- Drives a toothed belt from a servomotor at a robot's elbow.
- Datum: the motor's flange face; distances run away from the motor.
- Motor shaft: 11 mm, 23 mm long, with a 4 x 4 x 16 mm key from 5 to 21 mm.
- Belt: HTD 5M, 9 mm wide, from 63 to 72 mm. It drives an equal pulley of 28 teeth, whose only flange is on the side away from the motor.
- A ball bearing, 12 x 28 x 8 mm, on a fixed post from the far side, takes the belt's pull. It lies from 63.5 to 71.5 mm; a 16 mm neck carries it.
- The post's M6 cap screw is put in and tightened through the pulley, before the motor is fitted. Its head, 10 mm across, lies from 57.5 to 63.5 mm.
- Room: 55 mm across round the axis, from 3 to 75 mm.
- Torque 1.7 N m at peak, both ways; 5,733 rpm.
- The motor must come off while belt and bearing stay. A key reaches the shaft from the side, 18 mm from the datum.
- 300 a year.

The belt runs far beyond the motor's shaft, so the pulley has to bridge the gap. I turn it in one piece from C45 bar, 69 mm long: toothed rim at one end, a 24 mm shank over the motor shaft at the other.

The bearing's seat is bored inside the rim, under the middle of the belt, so the pull doesn't tilt the pulley. Between the tooth grooves and the seat 5.5 mm of steel remains. The seat stops at a shoulder that touches only the outer ring. The pulley is hollow from end to end: the post's screw passes the 11 mm bore, and its head stands clear in the 16 mm bore beyond.

Twenty-eight milled grooves match the other pulley. The rim is 11 mm wide for the 9 mm belt, with a 49 mm flange on the motor side only; the other pulley's flange guards the opposite edge.

The 11 mm bore has a broached keyway for the torque. An M4 set screw bears on the key and merely stops sliding, so loosening it frees the motor.

The part in build123d (millimetres):

```python
"""Long pulley. Heights run from the rim's free end toward the motor; height 0 lies 73 mm from the motor's flange face."""

import math
from typing import NamedTuple
from build123d import *

CUT = Mode.SUBTRACT
WAYS = {"+X": (1, 0, 0), "-X": (-1, 0, 0), "+Y": (0, 1, 0), "-Y": (0, -1, 0), "+Z": (0, 0, 1), "-Z": (0, 0, -1)}


def facing(way, x=0, y=0, z=0):
    """The plane through a point that looks along an axis."""
    return Plane((x, y, z), x_dir=WAYS["+Y" if "X" in way else "+X"], z_dir=WAYS[way])


def polar(radius, angle):
    return radius * math.cos(math.radians(angle)), radius * math.sin(math.radians(angle))


def circle_of(count, diameter, start=0):
    return [polar(diameter / 2, start + 360 * k / count) for k in range(count)]


def both(size, middle=0):
    return middle - size, middle + size


class Thread(NamedTuple):
    pitch: float
    clearance: float
    head: float
    sink: float
    key: float


METRIC = {3: Thread(0.5, 3.4, 5.5, 6, 2.5), 4: Thread(0.7, 4.5, 7, 8, 3), 5: Thread(0.8, 5.5, 8.5, 9.5, 4),
          6: Thread(1, 6.6, 10, 11, 5), 8: Thread(1.25, 9, 13, 14, 6), 10: Thread(1.5, 11, 16, 17.5, 8),
          12: Thread(1.75, 13.5, 18, 20, 10), 16: Thread(2, 17.5, 24, 26, 14), 20: Thread(2.5, 22, 30, 34, 17)}
KEYS = {8: (2, 0.8), 11: (4, 1.5), 15: (5, 2), 19: (6, 2.5), 22: (6, 2.5), 40: (12, 3)}  # DIN 6885, by shaft: width, and height over the shaft
KEY_ROOM = 0.3


class Screws(NamedTuple):
    """Screws across one joint face. Its plane looks toward the heads, which bear at grip above it."""
    size: int
    length: int
    grip: float
    points: list
    plane: Plane = Plane.XY
    fine: float = 0

    @property
    def pitch(self):
        return self.fine or METRIC[self.size].pitch

    def on(self, plane):
        return self._replace(plane=plane)

    @property
    def tap_depth(self):
        return math.ceil(self.length - self.grip + 1.5 * self.pitch)

    @property
    def drill_depth(self):
        return math.ceil(self.tap_depth + 2 * self.pitch)

    @property
    def core(self):
        return round(self.size - self.pitch + 0.01, 1)

    def places(self, frame=Location()):
        return [frame * self.plane.location * Pos(x, y, self.grip) for x, y in self.points]

    def threads(self, depth=None):
        spot = self.plane.from_local_coords
        return [{"male": False, "d": self.size, "pitch": self.pitch,
                 "from": spot((x, y, 0)), "to": spot((x, y, -(depth or self.tap_depth)))} for x, y in self.points]


class Servo(NamedTuple):
    frame: float
    length: float
    flange: float
    pilot: float
    bolt_circle: float
    bolt: int
    shaft: float
    shaft_length: float
    socket: float

    @property
    def small(self):
        return self.frame < 80

    def screws(self, length, plane):
        return Screws(self.bolt, length, self.flange, circle_of(4, self.bolt_circle, 45), plane)


LEAD_IN = 0.5
EDGE_BREAK = 0.3
SNUG = 0.01
ROLL_SERVO = Servo(70, 162, 8, 60, 75, 6, 11, 23, 20)
BELT_PITCH = 5
PITCH_LINE = 0.57
GAP_R, GAP_DEPTH, GAP_FLARE, GAP_TIP = 1.6, 2.2, 10, 0.5  # its groove: root radius, depth, angle of the flanks, tip radius
REAR_TEETH = 28
PULLEY_W = 11
BELT_X = {"A5": -39, "A4": -13}  # where each pulley's teeth begin along the arm; here and in SHANK_X the motor's flange face is at -75
HUB_D = 49
SHANK_D = 24
SHANK_X = -71
SHANK_SCREW = 14
SHANK_BORE_L = 26
BEARINGS = {"6805": (25, 37, 7), "6802": (15, 24, 5), "6902": (15, 28, 7), "6702": (15, 21, 4), "688": (8, 16, 5), "698": (8, 19, 6),
            "MR128": (8, 12, 3.5), "6001": (12, 28, 8), "6905": (25, 42, 9), "6908": (40, 62, 12)}
SEATS = {name: (outside - SNUG, width) for name, (_, outside, width) in BEARINGS.items()}  # M6


def outline(corners):
    """A face through (x, y) corners; a third number rounds that corner."""
    clockwise = sum(a[0] * b[1] - a[1] * b[0] for a, b in zip(corners, [*corners[1:], corners[0]])) < 0
    face = Face(Wire.make_polygon([corner[:2] for corner in corners][::-1 if clockwise else 1]))
    for x, y, *radius in corners:
        if radius:
            face = face.fillet_2d(radius[0], [face.vertices().sort_by_distance((x, y, 0))[0]])
    return face if face.normal_at().Z > 0 else -face


def turned(profile, at=Plane.XY, mode=Mode.ADD):
    """Revolves (radius, height) corners about the plane's normal."""
    revolve(Plane(at.origin, at.x_dir, -at.y_dir) * outline(profile), Axis(at.origin, at.z_dir), mode=mode)


def bore(diameter, depth, at=Plane.XY, lead_in=(LEAD_IN, 45)):
    """A seat below the plane, with a lead-in of this length and angle."""
    r, (length, angle) = diameter / 2, lead_in
    turned([(0, 0), (r + length * math.tan(math.radians(angle)), 0), (r, -length), (r, -depth), (0, -depth)], at, CUT)


def holes(points, diameter, start, end, at=Plane.XY):
    with BuildSketch(at.offset(start)) as sketch:
        with Locations(*points):
            Circle(diameter / 2)
    extrude(sketch.sketch, end - start, dir=at.z_dir, mode=CUT)


def keyway_top(diameter):
    return diameter / 2 + KEYS[diameter][1] + KEY_ROOM


def keyway(diameter, start, end, at=Plane.XY):
    prism(oblong((0, keyway_top(diameter)), both(KEYS[diameter][0] / 2)), start, end, at, mode=CUT)


def radial_hole(size, height, reach):
    """For a set screw, from the axis toward +x."""
    holes([(0, height)], size, 0, reach, facing("+X"))


def prism(face, start, end, at=Plane.XY, taper=0, mode=Mode.ADD):
    """Extrudes a flat outline from one height over the plane to another; a taper narrows it on the way."""
    rise = Vector(0, 0, abs(end - start))
    solid = Solid.extrude_taper(face, rise, taper) if taper else Solid.extrude(face, rise)
    add(at.offset(start) * (solid if end > start else solid.mirror(Plane.XY)), mode=mode)


def oblong(xs, ys, corner=0):
    return outline([(x, y, corner) if corner else (x, y) for x, y in ((xs[0], ys[0]), (xs[1], ys[0]), (xs[1], ys[1]), (xs[0], ys[1]))])


def stepped(steps, inside=False, edge=LEAD_IN):
    """The profile of (diameter, from, to) steps, with a chamfer on each edge that stands out."""
    way, corners = (-1 if inside else 1), []
    for k, (diameter, start, end) in enumerate(steps):
        r = diameter / 2
        proud = [diameter and (not 0 <= n < len(steps) or way * (diameter - steps[n][0]) > 4 * edge) for n in (k - 1, k + 1)]
        corners += [(r - way * edge, start), (r, start + edge)] if proud[0] else [(r, start)]
        corners += [(r, end - edge), (r - way * edge, end)] if proud[1] else [(r, end)]
    return corners


class Turning(NamedTuple):
    """A lathe part as its outer and inner steps: diameter, from, to."""
    outside: list
    inside: list = []

    def profile(self, edge=EDGE_BREAK):
        bore = stepped(self.inside, inside=True, edge=edge) or [(0, self.outside[0][1]), (0, self.outside[-1][2])]
        return stepped(self.outside, edge=edge) + bore[::-1]


PULLEY_BEARING_Z = both(BEARINGS["6001"][2] / 2, PULLEY_W / 2)


def pulley_d(teeth):
    return round(teeth * BELT_PITCH / math.pi - 2 * PITCH_LINE, 2)


def shaft_pulley(teeth, hub, nose, inside):
    return Turning([(pulley_d(teeth), 0, PULLEY_W), (hub[0], PULLEY_W, PULLEY_W + hub[1]), (nose, PULLEY_W + hub[1], inside[-1][2])], inside)


def motor_pulley(axis):
    """A bearing under the middle of the belt takes its pull; the motor's shaft carries torque alone."""
    length, floor = BELT_X[axis] + PULLEY_W - SHANK_X, PULLEY_BEARING_Z[1]
    return shaft_pulley(REAR_TEETH, (HUB_D, 2), SHANK_D, [(SEATS["6001"][0], 0, floor), (24, floor, floor + 1), (16, floor + 1, length - SHANK_BORE_L),
                                                          (ROLL_SERVO.shaft, length - SHANK_BORE_L, length)])


LONG_PULLEY = motor_pulley("A4")


def groove_side(teeth):
    """One side of the groove on +x: the centre of its root, the ends of its flank, the centre of its tip, and where that meets the rim."""
    rim, along, across = pulley_d(teeth) / 2, Vector(polar(1, GAP_FLARE)), Vector(polar(1, GAP_FLARE + 90))
    root = Vector(rim - GAP_DEPTH + GAP_R, 0)
    start = root + across * (GAP_R + GAP_TIP)
    tip = start + along * (math.sqrt((rim - GAP_TIP) ** 2 - start.dot(across) ** 2) - start.dot(along))
    return root, root + across * GAP_R, tip - across * GAP_TIP, tip, tip.normalized() * rim


def toothed(blank, teeth):
    root, low, high, _, edge = groove_side(teeth)
    with BuildSketch(mode=Mode.PRIVATE) as groove:
        with BuildLine():
            RadiusArc(root - (GAP_R, 0), low, GAP_R)
            Line(low, high)
            RadiusArc(high, edge, -GAP_TIP)
            Polyline(edge, edge + (1, 0), (edge.X + 1, 0))
            mirror(about=Plane.XZ)
        make_face()
    turned(blank.profile())
    extrude([groove.face().rotate(Axis.Z, 360 * k / teeth) for k in range(teeth)], PULLEY_W, dir=WAYS["+Z"], mode=CUT)


blank = LONG_PULLEY
teeth = REAR_TEETH
screw = 4
screw_at = LONG_PULLEY.outside[-1][2] - SHANK_SCREW

with BuildPart() as wheel:
    toothed(blank, teeth)
    keyway(*blank.inside[-1])
    radial_hole(screw, screw_at, HUB_D)

result = wheel.part
```
